Each carrier of a wire carousel hangs at both ends on a pin that sticks out of a chain. This part is the bearing housing between the carrier's end plate and that pin.

Take the plate's outer face as zero and count outward. The plate is 8 mm thick with a 25.2 mm hole, and the housing is fixed in it for good. The pin is 15.96 mm in diameter. Its collar starts at 31 mm, its tip is at -7.5 mm, and a circlip on it lies just beyond -4 mm. Two lined bushes, 16 x 18 x 12, are pressed into the housing. A plastic guide roller with a 25.2 mm bore and 14 mm width spins on its outside, starting at 9 mm.

The chain carries 1.8 kN at 50 mm. The pivot turns once a lap, slowly and unlubricated. Yearly need: 960.

The chain should only be loaded in its own plane, so the housing has to hold the pin square. That calls for two bushes as far apart as the room allows.

The housing runs from -4 to 30.5 mm, half a millimetre short of the pin's collar. The bushes' middles are then at 2.5 and 24 mm. The outer one carries 1.8 x 47.5 / 21.5 = 4.0 kN, or 21 MPa on 16 x 12 mm, which is light for a lined bronze bush.

It is turned from S355, which welds well to the plate. The 18 mm bore goes straight through, and is cut in the same chucking as the roller's seat. The inner end stops half way through the plate, so the pin's circlip lies sunk inside it and nothing stands in the carrier's way.

Outside, a 32 mm collar rests on the plate and spaces the roller, which runs on a 24.9 mm seat. A groove of 23.9 mm behind the roller takes a circlip.

CAD program (build123d, mm):

```python
"""Pivot boss. Its two bushes hold the spigot pin square, so the carrier takes the overhang's moment and the chain a load in its own plane."""

from build123d import *

SPIGOT_FACE = 19
CHAIN_X = 1008
UPRIGHT_PITCH = 620
UPRIGHT_W = 40
UPRIGHT_XS = [(k - 1.5) * UPRIGHT_PITCH for k in range(4)]
CARRIER_X = UPRIGHT_XS[-1] + UPRIGHT_W / 2
PIVOT_T = 8
BOSS_D = 24.9
BOSS_COLLAR = 32
BOSS_BORE = 18
BOSS_ENDS = (-PIVOT_T / 2, CHAIN_X - SPIGOT_FACE - 0.5 - CARRIER_X - PIVOT_T)  # from the plate's outer face
GUIDE_W = 14
GUIDE_X = 967
LOW = (Align.CENTER, Align.CENTER, Align.MIN)


def round_stock(d, length, bore=0):
    with BuildPart() as stock:
        Cylinder(d / 2, length, align=LOW)
        if bore:
            Hole(bore / 2)
    return stock.part


def turned(outline):
    """A body of revolution about Z from (diameter, z) corners."""
    with BuildPart() as body:
        with BuildSketch(Plane.XZ):
            Polygon(*[(d / 2, z) for d, z in outline], align=None)
        revolve(axis=Axis.Z)
    return body.part


(back, end), collar = BOSS_ENDS, GUIDE_X - 0.2 - CARRIER_X - PIVOT_T
with BuildPart() as boss:
    add(turned([(BOSS_BORE, back + 0.5), (BOSS_BORE + 1, back), (BOSS_D - 2, back), (BOSS_D, back + 1), (BOSS_D, 0), (BOSS_COLLAR, 0), (BOSS_COLLAR, collar),
                (BOSS_D, collar), (BOSS_D, end - 0.5), (BOSS_D - 1, end), (BOSS_BORE + 1, end), (BOSS_BORE, end - 0.5)]))
    with Locations((0, 0, collar + GUIDE_W + 0.4)):
        add(round_stock(BOSS_COLLAR, 1.3, 23.9), mode=Mode.SUBTRACT)  # groove for DIN 471 25 x 1.2

result = boss.part
```
